A kiosk's service door hangs on two pins and can be lifted off for repair. Shut, it must not lift off, or a thief could get round the lock. Design the stop on the cabinet that prevents it.

Datum: the hinge axis, x along the shut door, y to the rear, z 0 at the top of a level steel shelf inside the door.
- The cabinet's front face, 1.9 mm steel, is at y 20.
- The shelf runs the whole width of the door and ends at y 15, with its last 3 mm rounded.
- The door's rear edge sweeps an 18 mm radius about the hinge as it opens.
- The pins come free after a 12 mm lift.

Assume a 500 N upward heave. The open door must still lift off. 300 a year.

A tongue fixed to the cabinet and reaching over the shelf does the job with no moving part. When the door swings open, the shelf leaves from under it and the door is free to lift.

It is a plain 40 x 32 mm piece of 6.35 mm S235 plate, laser cut and welded by its long edge to the cabinet's face.
- It sits 2 mm above the shelf, so about 10 mm of the 12 mm lift is denied.
- It starts at x 22, which clears the door's 18 mm sweep by 4 mm.
- It reaches forward to y -12, well over the flat of the shelf.

With 500 N at its very tip, the stress at the weld is 500 x 32 / (40 x 6.35² / 6) = 60 MPa, a quarter of yield. The cabinet's 1.9 mm face behind the weld is the weaker piece and has to be tested. The two free corners are rounded 4 mm for the fitter's hands.

CAD program (build123d, mm):

```python
"""Lift stop. Here the hinge axis is at x 10, y 62, and z 0 is the stop's underside, 2 mm above the shelf."""

import math
from build123d import *

PLATE = 6.35
BODY_Y = 82
LIFT_STOP = (32, 50, 72, BODY_Y)


def closed(edges):
    face = Face(Wire(edges))
    return face if face.normal_at().Z > 0 else -face


def outline(corners):
    """A face through corners (x, y) or (x, y, radius)."""
    count, spots = len(corners), [Vector(c[0], c[1]) for c in corners]
    sides = [spots[(k + 1) % count] - spots[k] for k in range(count)]
    halves = [math.radians(sides[k - 1].get_angle(sides[k])) / 2 for k in range(count)]
    wanted = [(c[2] if len(c) > 2 else 0) * math.tan(h) for c, h in zip(corners, halves)]
    room = lambda side, other: max(sides[side].length - wanted[other], sides[side].length / 2)
    cuts = [min(wanted[k], room(k - 1, k - 1), room(k, (k + 1) % count)) for k in range(count)]
    edges = []
    for k, spot in enumerate(spots):
        before, after = sides[k - 1].normalized(), sides[k].normalized()
        leave, arrive = spot + after * cuts[k], spots[(k + 1) % count] - after * cuts[(k + 1) % count]
        if cuts[k] > 1e-6:
            edges.append(Edge.make_tangent_arc(spot - before * cuts[k], before, leave))
        if (arrive - leave).length > 1e-6:
            edges.append(Edge.make_line(leave, arrive))
    return closed(edges)


def boss(sketch, amount, plane=Plane.XY, taper=0):
    extrude(plane * sketch, amount, dir=plane.z_dir, taper=taper)


x0, y0, x1, y1 = LIFT_STOP
with BuildPart() as stop:
    boss(outline([(x0, y0, 4), (x1, y0, 4), (x1, y1), (x0, y1)]), PLATE)

result = stop.part
```
